In a four-stage micro servo, this compound gear takes the drive from the second gear to the output gear. It runs free on a fixed 1 mm hardened pin, between the first gear's top face (height 0) and a case boss at 6.85 mm.

Both mates share one axis, 6.0 mm from the pin, and both are glass-filled nylon with 25° teeth. The second gear's pinion has 11 teeth, module 0.25, shift +0.35, tip 3.42 mm, from −0.25 to 2.3. The output gear has 23 teeth, module 0.4, shift −0.3, tip 9.76 mm, from 2.35 to 6.75. The second gear's own wheel, 9.9 mm across, ends at −0.25.

At stall you carry 0.06 N m, at about 420 rpm when running free. It is greased and works from 0 to 40 °C. Yearly need: 200,000.

The centres fix the tooth counts: 37 on the wheel, 7 on the pinion. The two rings are moulded together, since the stall torque has to pass from one to the other.

This gear is heavily loaded. Its pinion pushes with about 0.06 / 0.0014 = 43 N before friction, its wheel takes 0.06 / 0.0046 = 13 N. I choose PBT-GF30: it is strong, takes up little water and differs from the nylon it runs against.

The wheel is 2 mm thick and stays 0.3 mm below the output gear. The pinion fills the rest of the height to 6.75 mm, so it covers the output gear's whole face. The 1.03 mm bore leaves 0.55 mm of rim under the pinion's roots.

The underside runs close over the second gear's wheel. Its three gates are therefore sunk in wells 0.35 mm deep.

CAD program (CadQuery, mm):

```python
"""Third gear. Its underside is z = 0 here, which is height 0.05 in the brief: it is drawn 0.05 mm clear of the first gear's top face."""

import math
import cadquery as cq

LEAD_IN = 0.2


class Stage:
    def __init__(self, module, pinion, wheel, shift, pinion_d, wheel_d, face):
        self.module = module
        self.pinion, self.wheel = pinion, wheel
        self.shift = shift
        self.pinion_d, self.wheel_d = pinion_d, wheel_d
        self.face = face


STAGES = [
    Stage(0.3, 7, 30, 0.4, 2.85, 9.4, 0.8),
    Stage(0.25, 10, 38, 0.5, 3.2, 9.9, 1.1),
    Stage(0.25, 11, 37, 0.35, 3.42, 9.6, 2),  # eleven teeth leave the second gear a rim round its own shaft
    Stage(0.4, 7, 23, 0.3, 3.76, 9.76, 4.4),
]
PRESSURE_ANGLE = 25  # for broad roots
ROOT_CLEARANCE, THINNING = 0.15, 0.05  # modules
PINION_ROUND, WHEEL_ROUND = 0.35, 0.45  # modules: height of the round root
BORE_PLAY, END_PLAY, WHEEL_GAP = 0.03, 0.05, 0.3  # the bore is precision moulded, to 0.01
GATES, GATE_X, GATE_WELL_D, GATE_WELL = 3, 2.4, 1.4, 0.35  # wells that sink the gates' stubs below a wheel's face
PIN_D = 1
WELL_FLOOR = 15.1
WELL_GAP = 0.2


def centres(stage):
    return stage.module * (stage.pinion + stage.wheel) / 2


FIRST_Z = WELL_FLOOR + WELL_GAP
SECOND_Z = FIRST_Z + STAGES[0].face + WHEEL_GAP
THIRD_Z = SECOND_Z + STAGES[1].face + WHEEL_GAP
OUTPUT_Z = THIRD_Z + STAGES[2].face + WHEEL_GAP
TRAIN_TOP = OUTPUT_Z + STAGES[3].face
GEAR_HEIGHTS = [THIRD_Z - END_PLAY - FIRST_Z, OUTPUT_Z - END_PLAY - SECOND_Z, TRAIN_TOP - THIRD_Z]  # of the compound gears
PINION_TURNS = [0.5, 0, 0.5]  # pitches by which their pinions stand turned, so that all teeth are in mesh


def polar(radius, angle):
    return radius * math.cos(angle), radius * math.sin(angle)


def involute_teeth(module, count, shift, tip, mate_reach, rounding, turn, z):
    """A spur gear's section with rounded roots; the first tooth points along x, turned on by that part of a pitch."""
    pressure = math.radians(PRESSURE_ANGLE)
    base = module * count / 2 * math.cos(pressure)
    root = mate_reach - module * ROOT_CLEARANCE
    foot, step = root + module * rounding, 2 * math.pi / count

    def half_tooth(radius):
        roll = math.acos(min(base / radius, 1))
        return (math.pi / 2 + 2 * shift * math.tan(pressure) - THINNING) / count + math.tan(pressure) - pressure - math.tan(roll) + roll

    radii = [foot + (tip - foot) * k / 6 for k in range(7)]
    section = cq.Workplane("XY", origin=(0, 0, z))
    for tooth in range(count):
        middle = (tooth + turn) * step
        rising = [polar(r, middle - half_tooth(r)) for r in radii]
        falling = [polar(r, middle + half_tooth(r)) for r in reversed(radii)]
        section = (
            section.spline(rising)
            .threePointArc(polar(tip, middle), falling[0])
            .spline(falling)
            .threePointArc(polar(root, middle + step / 2), polar(foot, middle + step - half_tooth(foot)))
        )
    return section.close()


def pinion_teeth(stage, turn, z=0):
    return involute_teeth(stage.module, stage.pinion, stage.shift, stage.pinion_d / 2, centres(stage) - stage.wheel_d / 2, PINION_ROUND, turn, z)


def wheel_teeth(stage, turn):
    return involute_teeth(stage.module, stage.wheel, -stage.shift, stage.wheel_d / 2, centres(stage) - stage.pinion_d / 2, WHEEL_ROUND, turn, 0)


k = 2
shaft = PIN_D

face = STAGES[k].face
pinion = pinion_teeth(STAGES[k + 1], PINION_TURNS[k], face).extrude(GEAR_HEIGHTS[k] - face)
bore = cq.Workplane("XY").circle((shaft + BORE_PLAY) / 2).extrude(GEAR_HEIGHTS[k])
wells = (
    cq.Workplane("XY")
    .polarArray(GATE_X, 0, 360, GATES)
    .eachpoint(cq.Solid.makeCone(GATE_WELL_D / 2, GATE_WELL_D / 2 - LEAD_IN, GATE_WELL), True)
)

result = (
    wheel_teeth(STAGES[k], 0)
    .extrude(face)
    .union(pinion)
    .cut(bore)
    .faces("<Z")
    .edges(cq.selectors.NearestToPointSelector((0, 0, 0)))
    .chamfer(LEAD_IN / 2)
    .cut(wells)
)
```
